- Main beam of an enclosed belt slide, 300 mm between two end housings. Datum: mounting plate z = 0, centre plane y = 0.
- Guide rail 20 wide, underside at z = 31. Five M5 screws at 60 mm pitch pull on a loose threaded strip, 12 x 5, top at z = 29.
- Belt 30 wide: back of the upper run at z = 70.2; lower run from z = 15.8 to 19.4. It should close the top opening.
- Carriage sweeps 68 wide from z = 49.5 to 62.5, 54 wide up to 66, 30 wide up to 68.7, and 24.5 wide out through the top. Above that it widens from z = 73.6.
- Each end: M5 screws at (y, z) = (±33, 68) and (±20, 8); 4 mm dowels at (±34, 35).
- Host fixing: M5 slot nuts 16 x 10 x 4.5, rows 58 apart. Accessories: M4 square nuts, 7 x 2.2, at z = 24 in the sides.
- Belt pull 2.0 kN, tilt up to 60 N m, dust. 1,000 a year.

Nearly every feature runs the full length, so the body is a 6063-T6 extrusion, sawn to 300 mm. Only the ends and the rail seat are milled. The seat is a 20.1 mm groove, 1 mm deep, which locates the rail sideways.

The top slot is 26 wide and the belt 30, so each edge runs 2 mm under a lip, with 0.5 mm above the belt's back. The rebate under the lips is 35 wide, so the belt can be tucked to one side and dropped in.

The M5 ports are extruded at 4.2 mm, ready to tap 13 deep. A slit opens each one into the nearest cavity, so the die needs no thin separate core for it.

The base slots have 3 mm lips. Their two 11 mm lands are the only contact with the plate, with a 3.5 mm relief between them, so the body sits on two strips under its screws.

The part in build123d (millimetres):

```python
"""Body."""

import math
from build123d import *

STROKE = 200
WIDTH = 80
BODY_L = STROKE + 100
HOUSING_Z1 = 86
AXIS_Z = HOUSING_Z1 / 2
LEAD_IN, SMALL_LEAD_IN = 0.5, 0.3
PITCH = 5
TEETH = 33
LEAD = PITCH * TEETH
PITCH_R = LEAD / (2 * math.pi)
PULLEY_R = PITCH_R - 0.57
BELT_W = 30  # wider than the top slot, which it closes from below
BELT_BACK = 1.5
BELT_ROOT_Z = AXIS_Z + PULLEY_R
BELT_TOP = BELT_ROOT_Z + BELT_BACK
SEAL_Z = BELT_TOP + 0.5  # underside of the body's lips, a running gap above the belt's back
BODY_Z0, BODY_EDGE_Z, BODY_Z1 = 0, 3, 73  # mounting face, lower edge of the sides, top
BODY_WALL, BODY_EDGE_R, DIE_R = 2.7, 2, 0.4
SLOT_W = 26
REBATE_W, REBATE_Z = 35, 68.5  # takes the belt's edges; wide enough to tuck an end under one lip and drop it past the other
FINE_GROOVES_Z, FINE_GROOVE_R, FINE_GROOVE_DEPTH = (46, 49, 52), 1.4, 0.35
CLAMP_GROOVE_Z, CLAMP_GROOVE_DEPTH = (7, 14, 17.5), 4
SIDE_SLOT_Z, SIDE_SLOT_W, SIDE_SLOT_DEPTH, SIDE_LIP = 24, 4.5, 7, 1.5  # for M4 square nuts, DIN 562
BASE_SLOT_Y, BASE_SLOT_W, BASE_SLOT_DEPTH, BASE_LIP = 29, 5.5, 8, 3  # for M5 slot nuts: 6 N m puts 110 MPa on the lips
BASE_W, BASE_RELIEF_W, BASE_RELIEF = 68, 46, 3.5  # the slide stands on the two lands of its base slots, set in from the sides
NUT_PLAY = 0.5
SIDE_NUT_AF = 7
SIDE_NUT_T = 2.2
BASE_NUT_W = 10
BASE_NUT_T = 4.5
FLOOR_Z, SEAT_Z, SEAT_W = 32, 31, 20.1
RETURN_W, RETURN_Z = BELT_W + 4, (6, 20.8)  # channel of the belt's lower run
STRIP_W, STRIP_T, STRIP_Z, STRIP_MOUTH = 12, 5, 29, 6
TOP_BOLT, LOW_BOLT = (33, 68), (20, 8)
BOLTS = [(side * y, z) for y, z in (TOP_BOLT, LOW_BOLT) for side in (-1, 1)]
PORT_D, PORT_SLIT, PORT_BOSS, PORT_COVER, PORT_THREAD = 4.2, 2.4, 4.6, 5.5, 13
DOWEL_D = 4
DOWEL_DEPTH = 7
DOWEL_AT = (34, 35)
DOWEL_TIGHT = DOWEL_D - 0.02
DOWELS = [(side * DOWEL_AT[0], DOWEL_AT[1]) for side in (-1, 1)]
BELOW = (Align.CENTER, Align.CENTER, Align.MAX)


def facing(points, normal):
    """Places at these points whose z points along the normal."""
    return [Plane(origin=point, z_dir=normal).location for point in points]


def pit(d, depth):
    Cylinder(d / 2, depth, align=BELOW, mode=Mode.SUBTRACT)


def led_in(d, size=LEAD_IN):
    Cone(d / 2, d / 2 + size, size, align=BELOW, mode=Mode.SUBTRACT)


def t_slot(mouth, lip, nut_w, nut_t, depth):
    """A slot for nuts, with room for the screw's tip if it is deeper than they need: (across, inward) from its mouth."""
    nut, floor = (nut_w + NUT_PLAY) / 2, lip + nut_t + NUT_PLAY
    half = [(mouth / 2, 0), (mouth / 2, lip), (nut, lip), (nut, floor)]
    if depth > floor:
        half += [(mouth / 2, floor), (mouth / 2, depth)]
    return [(-a, b) for a, b in half] + half[::-1]


def body_section():
    """The extrusion, in (y, z)."""
    side, inside = WIDTH / 2, WIDTH / 2 - BODY_WALL
    boss_y, boss_z, roof = TOP_BOLT[0] - PORT_BOSS, TOP_BOLT[1] - PORT_BOSS, BODY_Z1 - BODY_WALL
    strip_y, strip_floor, web = STRIP_W / 2 + 0.3, STRIP_Z - STRIP_T - 1, 2.5
    groove_y, dowel_z = side - CLAMP_GROOVE_DEPTH, DOWEL_AT[1] + DOWEL_D
    outline = [
        (0, BODY_Z0 + BASE_RELIEF), (BASE_RELIEF_W / 2 - BASE_RELIEF, BODY_Z0 + BASE_RELIEF), (BASE_RELIEF_W / 2, BODY_Z0),
        *[(BASE_SLOT_Y + a, BODY_Z0 + b) for a, b in t_slot(BASE_SLOT_W, BASE_LIP, BASE_NUT_W, BASE_NUT_T, BASE_SLOT_DEPTH)],
        (BASE_W / 2, BODY_Z0), (side, BODY_EDGE_Z),
        (side, CLAMP_GROOVE_Z[0]), (groove_y, CLAMP_GROOVE_Z[0]), (groove_y, CLAMP_GROOVE_Z[1]), (side, CLAMP_GROOVE_Z[2]),
        *[(side - b, SIDE_SLOT_Z + a) for a, b in t_slot(SIDE_SLOT_W, SIDE_LIP, SIDE_NUT_AF, SIDE_NUT_T, SIDE_SLOT_DEPTH)],
        (side, BODY_Z1), (SLOT_W / 2, BODY_Z1), (SLOT_W / 2, SEAL_Z), (REBATE_W / 2, SEAL_Z), (REBATE_W / 2, REBATE_Z),
        (boss_y, REBATE_Z), (boss_y, boss_z), (inside, boss_z),
        (inside, dowel_z), (DOWEL_AT[0] - DOWEL_D, dowel_z), (DOWEL_AT[0] - DOWEL_D, FLOOR_Z), (SEAT_W / 2, FLOOR_Z),
        (SEAT_W / 2, SEAT_Z), (STRIP_MOUTH / 2, SEAT_Z), (STRIP_MOUTH / 2, STRIP_Z), (strip_y, STRIP_Z), (strip_y, strip_floor), (0, strip_floor),
    ]
    void_y, void_z, void_side = RETURN_W / 2 + web, LOW_BOLT[1] + PORT_COVER, side - SIDE_SLOT_DEPTH - web
    port_y = LOW_BOLT[0] - PORT_BOSS
    channel = [(0, RETURN_Z[0]), (port_y, RETURN_Z[0]), (port_y, void_z - web), (RETURN_W / 2, void_z), (RETURN_W / 2, STRIP_Z - 0.5),
               (strip_y + web, STRIP_Z - 0.5), (strip_y + web, RETURN_Z[1]), (0, RETURN_Z[1])]
    void = [(void_y, void_z), (groove_y - web, void_z), (groove_y - web, CLAMP_GROOVE_Z[2]), (void_side, CLAMP_GROOVE_Z[2] + 2), (void_side, STRIP_Z), (void_y, STRIP_Z)]
    with BuildSketch() as section:
        Polygon(*outline, align=None)
        Polygon(*channel, align=None, mode=Mode.SUBTRACT)
        Polygon(*void, align=None, mode=Mode.SUBTRACT)
        fillet(section.vertices().group_by(Axis.Y)[-1].sort_by(Axis.X)[-1], BODY_EDGE_R)
        corners = [v for v in section.vertices() if v.X > 0 and not (v.X > inside and v.Y > roof) and abs(v.X - SEAT_W / 2) > 0.01]
        fillet(corners, DIE_R)
        with Locations(TOP_BOLT, LOW_BOLT):
            Circle(PORT_D / 2, mode=Mode.SUBTRACT)
        with Locations(Pos(TOP_BOLT[0], boss_z + 1), Pos(port_y + 1, LOW_BOLT[1]) * Rot(0, 0, 90)):
            Rectangle(PORT_SLIT, 6, mode=Mode.SUBTRACT)
        with Locations([(side + FINE_GROOVE_R - FINE_GROOVE_DEPTH, z) for z in FINE_GROOVES_Z]):
            Circle(FINE_GROOVE_R, mode=Mode.SUBTRACT)
        mirror(about=Plane.YZ)
        with Locations((0, BODY_Z0 + BASE_RELIEF + FINE_GROOVE_DEPTH - FINE_GROOVE_R)):  # centre line of the underside
            Circle(FINE_GROOVE_R, mode=Mode.SUBTRACT)
    return section.sketch


with BuildPart() as body:
    extrude(Plane.YZ * body_section(), amount=BODY_L / 2, both=True, dir=(1, 0, 0))
    for end in (-1, 1):
        with Locations(facing([(end * BODY_L / 2, y, z) for y, z in BOLTS], (end, 0, 0))):
            pit(5, PORT_THREAD)
        with Locations(facing([(end * BODY_L / 2, y, z) for y, z in DOWELS], (end, 0, 0))):
            pit(DOWEL_TIGHT, DOWEL_DEPTH)
            led_in(DOWEL_TIGHT, SMALL_LEAD_IN)

result = body.part
```
